Inside a robot's mast, two upright bars hold a pair of 2 mm sheet strips with lamps and cameras, one strip facing left and one right. Design the bar; we need 240 a year.

Datum is the top of the mast's base plate, on the mast's axis. The bars stand 66 mm ahead of the axis and 66 mm behind it. The plate, 10 mm thick, has two countersunk M6 holes for each bar, 10 mm left and right of the middle. The strips' inner faces are 40 mm apart. Each is screwed to each bar with M4 at heights of 20, 138, 380 and 620 mm, and ends at 635 mm; nothing may stand higher.

Fore and aft there is room from 57 to 88 mm off the axis, between a connector box and a moving sensor; on the plate itself the rim of a cable bush reaches out to 58.5 mm. Strips and devices weigh about 2.5 kg, and the robot brakes at 3.5 m/s².

Braking puts only 2.5 kg x 3.5 m/s² = 9 N on the pair, so the threads set the size and not the strength. Flat aluminium bar of 12 x 40 mm does it with no milling: its 40 mm width is the distance between the strips, and its own edges are their seats. It is sawn to 635 mm, drilled and tapped.

The 12 mm thickness leaves 3 mm on either side of an M6 thread and stays inside the room. Fore and aft, where the bar is thin, the screwed-on strips stiffen it.

The M6 holes in the foot are drilled 16 mm deep. The lowest M4 holes cross above them, with their edge at 18 mm, so the two don't meet. The M4 holes are tapped 10 mm deep from both edges.

The part in CadQuery (millimetres):

```python
"""Post bar. The origin is the middle of its foot, on the base plate's top and 66 mm ahead of or behind the mast's axis; x is fore and aft.
DECK_Z, FOOT_TOP, POST_TOP and POST_SCREWS are heights above the floor."""

import math
import cadquery as cq

PITCH = {3: 0.5, 4: 0.7, 5: 0.8, 6: 1, 8: 1.25, 12: 1.75}
CORE = {3: 2.5, 4: 3.3, 5: 4.2, 6: 5, 8: 6.8, 12: 10.2}
DECK_Z = 270
PLATE_T = 10
FOOT_TOP = DECK_Z + PLATE_T
STRIP_V = 20
POST_TOP = 915
POST_T = 12
POST_SCREWS = (300, 418, 660, 900)
POST_FEET = (-10, 10)
RIGHT, LEFT = "<Y", ">Y"
SIDES = (RIGHT, LEFT)


def tapped(places, d, depth):
    """A blind tapped hole, with its core drilled three pitches deeper, rounded up to a whole millimetre."""
    return places.cboreHole(CORE[d], d, depth, depth + math.ceil(3 * PITCH[d]))


bar = cq.Workplane("XY").box(POST_T, 2 * STRIP_V, POST_TOP - FOOT_TOP, centered=(True, True, False))
feet = bar.faces("<Z").workplane(origin=(0, 0, 0)).pushPoints([(0, v) for v in POST_FEET])
bar = tapped(feet, 6, 13)
for side in SIDES:
    screws = bar.faces(side).workplane(origin=(0, 0, 0)).pushPoints([(0, z - FOOT_TOP) for z in POST_SCREWS])
    bar = tapped(screws, 4, 10)

result = bar
```
